Eight levelling screws carry a 5 t router. Each needs something to stand on that spreads its load over the concrete and keeps it from walking.

- The screw is M20 and upright; its end comes down on the pad's middle and must be free to turn.
- The foot plate above has its underside 29.6 over the floor. Two 26 mm holes in it, 36 to either side of the screw, are the only way in for drilling and setting M8 floor anchors.
- Load per screw: 12 kN down, and 1.2 kN sideways when the gantry accelerates.
- Indoors, with occasional damp cleaning of the floor.

We build 80 machines a year, so 640 pieces.

Concrete sets the diameter. On a 100 mm disc, 12 kN gives 12,000 / 7,854 = 1.5 MPa, which any shop floor stands. The disc is 22 high, so 7.6 remains under the foot plate for levelling.

It is a slug sawn from S235 bar and faced on both sides in the lathe, then zinc-plated against damp. A cup of 21 mm, 4 deep, takes the screw's end with half a millimetre of play all round. The screw can turn but not slide off: 1,200 N on 20 x 4 mm is 15 MPa.

Two 9 mm anchor holes lie 36 from the middle, in line with the openings above. Their heads sink into 15 mm counterbores 9 deep, so nothing stands up toward the foot plate, and 13 mm of steel stays under them. A 2 mm bevel takes off the upper edge.

CAD program (build123d, mm):

```python
"""Floor pad."""

from build123d import *

CLEAR = {3: 3.4, 4: 4.5, 5: 5.5, 6: 6.6, 8: 9, 10: 11, 12: 13.5}
COUNTERBORE = {6: 11, 8: 15, 10: 17.5}
UP = (0, 0, 0)


def row(count, pitch, middle=0):
    return [middle + (k - (count - 1) / 2) * pitch for k in range(count)]


PAD_D, PAD_H, PAD_CUP_D, PAD_CUP = 100, 22, 21, 4
PAD_ANCHORS = row(2, 72)
ANCHOR_SINK = 9


def holes(points, facing, d, depth):
    with Locations(*[Location(p, facing) for p in points]):
        Cylinder(d / 2, depth, align=(Align.CENTER, Align.CENTER, Align.MAX), mode=Mode.SUBTRACT)


def counterbores(points, facing, size, sink, depth):
    holes(points, facing, CLEAR[size], depth)
    holes(points, facing, COUNTERBORE[size], sink)


def outline(points, mode=Mode.ADD):
    """A polygon in the open sketch, whichever way round its corners are listed."""
    area = sum(a[0] * b[1] - a[1] * b[0] for a, b in zip(points, [*points[1:], points[0]]))
    Polygon(*(points if area > 0 else points[::-1]), align=None, mode=mode)


def turned(profile, at=(0, 0, 0), mode=Mode.ADD):
    """Revolves (radius, z) about an upright axis."""
    with BuildSketch(Plane(at, (1, 0, 0), (0, -1, 0))) as half:
        outline(profile)
    revolve(half.sketch, Axis(at, (0, 0, 1)), mode=mode)


with BuildPart() as pad:
    turned([(0, 0), (PAD_D / 2, 0), (PAD_D / 2, PAD_H - 2), (PAD_D / 2 - 2, PAD_H), (0, PAD_H)])
    holes([(0, 0, PAD_H)], UP, PAD_CUP_D, PAD_CUP)
    counterbores([(x, 0, PAD_H) for x in PAD_ANCHORS], UP, 8, ANCHOR_SINK, PAD_H)

result = pad.part
```
